Design the plate that couples a prosthetic hand to its wrist and carries the root of the thumb. It takes 10 N m of bending and 2 N m of twist.

x runs from the wrist's mouth into the hand, y to the thumb side, z to the back. Angles count from y toward z.
- Wrist: 37.5 mm bore, 8.8 deep, with notches at 40° (9.58 wide), 160° and 280° (7.08). A lock ring's channel runs from x −6.7 to −2.95, 45.3 across.
- Hand frame at x = 6: three M3 threads on radius 14, at 55, 130 and 210°; a 2 mm dowel at y −13, z 2.
- Thumb shaft: 4 mm, at y 15, z −12, ending at x 3. Round it, a 3 mm stop pin on radius 4.8 swings from 130 to 198° and ends at x 3.4. A hardened detent plate, 6 × 1.5, lies on radius 10.5 from 90 to 158°, flush.
- Electrical socket: 10 mm neck, 13 mm flange behind.
- Rubber palm gaiter: its 43.8 mm mouth is stretched over the plate's rim, from x 0 to 6, and grips a rim 45 mm across.

100 a year.

I turn the plate with a full ring where the lugs will be, then mill the gaps between them. Lugs and spigot are then one piece of 6061-T6, left bare because they slide in an anodised collar.

The spigot is 37.46 mm across and 8.5 mm long. Its 34 mm bore has room for the three screw heads. The lugs are 3 mm thick, reach 44.8 mm, and have 1.1 mm fillets at their roots. The lock ring's channel leaves them 0.05 mm in front, so the hand hardly rocks. Twist puts 2 N m / 20.6 mm = 97 N on them, which is light.

The 45 mm flange is 6 mm thick, enough for a blind seat 3.2 mm deep under the thumb's shaft. A curved slot, 3.3 mm wide and 3 mm deep, stops the pin at both ends of its 68° swing. The detent plate has its own pocket, 1.5 mm deep.

The 10 mm centre hole takes the electrical socket.

CAD program (build123d, mm):

```python
"""Wrist plate."""

import math
from build123d import *

THUMB_OPPOSED, SWING_RANGE = 90, 68  # from +Y toward the palm
PIN_D = 2
STOP_PIN_D = 3
PIN_PLAY = 0.05
PIN_EYE = PIN_D + PIN_PLAY
RUN = 0.04
SWING_AT, SWING_SHAFT_D = (0, 15, -12), 4
DETENT_R = 10.5
DETENT_PLATE = (6, 1.5)
STOP_R = 4.8
STOP_ANGLE = 40
STOP_DEPTH = 3
FOOT_X = 6
FOOT_SCREWS = [(14 * math.cos(math.radians(a)), 14 * math.sin(math.radians(a))) for a in (55, 130, 210)]
FOOT_DOWEL = (-13, 2)
COLLAR_D = 45
STUB_D = 37.5
LUGS, LUG_D, LUGS_X, LUG_ROOT = [(40, 9.5), (160, 7), (280, 7)], 44.8, (-6, -3), 1.1  # angle and width: the wide one lets the hand in one way only
WRIST_PLATE_OUT = [(-8.5, 36.5), (-8, STUB_D - RUN), (0, STUB_D - RUN), (0, COLLAR_D), (5.6, COLLAR_D), (FOOT_X, 44.2)]
WRIST_PLATE_IN = [(-8.5, 34), (0, 34), (0, 10), (FOOT_X, 10)]
X = Vector(1, 0, 0)
CUT, KEEP = Mode.SUBTRACT, Mode.INTERSECT


def polar(radius, angle):
    return radius * math.cos(math.radians(angle)), radius * math.sin(math.radians(angle))


def rod(start, along, d, length):
    return Solid.make_cylinder(d / 2, length, Plane(start, z_dir=along))


def blind_seat(start, along, d, depth):
    """A reamed blind hole, drilled a little deeper."""
    return rod(start, along, d, depth) + rod(start, along, d - 0.2, depth + 0.6)


def outline(corners):
    """A face through corners (u, v) or (u, v, radius)."""
    spots, edges, ends = [Vector(c[0], c[1]) for c in corners], [], []
    for k, corner in enumerate(corners):
        here = spots[k]
        if len(corner) < 3:
            ends.append((here, None, here))
            continue
        back, on = (spots[k - 1] - here).normalized(), (spots[(k + 1) % len(spots)] - here).normalized()
        half = math.acos(back.dot(on)) / 2
        reach = corner[2] / math.tan(half)
        ends.append((here + back * reach, here + (back + on).normalized() * corner[2] * (1 / math.sin(half) - 1), here + on * reach))
    for k, (first, middle, last) in enumerate(ends):
        edges.append(Edge.make_line(ends[k - 1][2], first))
        if middle is not None:
            edges.append(Edge.make_three_point_arc(first, middle, last))
    face = Face(Wire(edges))
    return face if face.normal_at().Z > 0 else -face


def half_section(outside, inside=None):
    inside = inside or [(outside[0][0], 0), (outside[-1][0], 0)]
    return outline([(x, d / 2) for x, d in outside + inside[::-1]])


TAIL_ANGLES = (180 - THUMB_OPPOSED, 180 - THUMB_OPPOSED + SWING_RANGE)
STOP_SLOT = (TAIL_ANGLES[0] + STOP_ANGLE + 1.6, TAIL_ANGLES[1] + STOP_ANGLE - 1.6)


def swing_arc(radius, angles):
    """An arc about the swing axis, in the wrist plate's face."""
    return Edge.make_three_point_arc(*(Vector(SWING_AT[1:]) + Vector(polar(radius, a)) for a in (angles[0], sum(angles) / 2, angles[1])))


swing = Vector(FOOT_X, *SWING_AT[1:])
with BuildPart() as plate:
    revolve(half_section(WRIST_PLATE_OUT, WRIST_PLATE_IN), Axis.X)
    add([rod((FOOT_X, y, z), -X, 3.4, FOOT_X) for y, z in FOOT_SCREWS], mode=CUT)
    add([blind_seat(swing, -X, SWING_SHAFT_D + PIN_PLAY, 3.2), rod((FOOT_X, *FOOT_DOWEL), -X, PIN_EYE, FOOT_X)], mode=CUT)
    with BuildSketch(Plane.YZ.offset(FOOT_X)):  # the detent plate's pocket
        SlotArc(swing_arc(DETENT_R, TAIL_ANGLES), DETENT_PLATE[0] + 0.1)
    extrude(amount=-DETENT_PLATE[1], mode=CUT)
    with BuildSketch(Plane.YZ.offset(FOOT_X)):  # the ends of this slot stop the thumb's swing
        SlotArc(swing_arc(STOP_R, STOP_SLOT), STOP_PIN_D + 0.3)
    extrude(amount=-STOP_DEPTH, mode=CUT)
    with BuildSketch(Plane.YZ.offset(LUGS_X[0])) as lugs:
        for angle, width in LUGS:
            Rectangle(LUG_D, width, rotation=angle, align=(Align.MIN, Align.CENTER))
        Circle(LUG_D / 2, mode=KEEP)
        Circle((STUB_D - RUN) / 2)
        fillet([v for v in lugs.vertices() if math.hypot(v.X, v.Y) < STUB_D / 2 and abs(v.Y) > 1], LUG_ROOT)
        Circle(WRIST_PLATE_IN[0][1] / 2, mode=CUT)
    extrude(amount=LUGS_X[1] - LUGS_X[0])

result = plate.part
```
